Background: a pop filter stands in front of a microphone on a round stem that slides up and down in a guide. The upper stem is white glass-filled nylon, in one piece with the filter's frame. This part is the lower stem.

Measured from the seam between the two:

- The filter's top edge is 167 mm above, and its frame begins 34 mm above.
- The nylon neck between them is at least 8.3 mm wide and 8 thick, and may be moulded round this part.
- The guide has an 8.7 mm bore, 20 mm long. At the highest setting it covers the stem from 20.5 to 40.5 mm below the seam, and the stem should fill it.
- A push of 20 N on the top edge, from front or back, must not bend or break the stem.
- The stem must enter the guide easily from above, and match the nylon's colour.

Yearly need: 20,000.

At the guide's top the push acts on a lever of 187 mm, so the stem sees 3.7 N·m. In an 8.5 mm round that makes 62 MPa, which steel carries with ease. The 8.5 leaves 0.2 mm of play in the bore. The exposed length is 42.3 mm, and the whole rod 76.8 mm. At the top setting the guide ends 40.5 mm below the seam, but a rod that ended there too would leave the last 1.8 mm of the bore unfilled, because its end is rounded. So the full diameter runs down to 40.5 mm, and the 1.8 mm rounding stands out below the guide.

Above the seam a 5.5 mm tang runs 34.5 mm up, through the whole neck to the frame. If it carried the 3.3 N·m at the seam alone, it would see about 205 MPa, so the nylon there isn't relied on. The neck keeps 1.25 mm of plastic over it at the thinnest. A rolled knurl, not drawn, stops it turning or pulling out.

Cold heading in 23MnB4 forms both diameters without chips, which pays at 20,000 a year. The tang's tip and the shoulder's root have 0.6 mm radii. The lower end is rounded by 1.8 mm to find the guide, and the rod is painted white.

The part in CadQuery (millimetres):

```python
"""Stem core.

The origin is at the tang's tip and +Z points down the stem, so the seam lies at Z = 34.5.
STEM_END, TANG_TOP and STEM_SEAM are measured down from the filter's centre.
"""

import cadquery as cq

STEM_D = 8.5
STEM_END = 142.8  # the rounded end stands out below the guide at the highest setting
TANG_D, TANG_TOP, STEM_SEAM = 5.5, 66, 100.5  # the stem's lower part is a steel rod, with its tang in the neck

# Drawn without the knurl on its tang
shoulder, end = STEM_SEAM - TANG_TOP, STEM_END - TANG_TOP
rod = (
    cq.Workplane("XY")
    .circle(TANG_D / 2)
    .extrude(shoulder)
    .faces(">Z")
    .workplane()
    .circle(STEM_D / 2)
    .extrude(end - shoulder)
)
rod = rod.edges("%CIRCLE").edges(cq.selectors.RadiusNthSelector(0)).fillet(0.6)
rod = rod.faces(">Z").edges().fillet(1.8)

result = rod
```
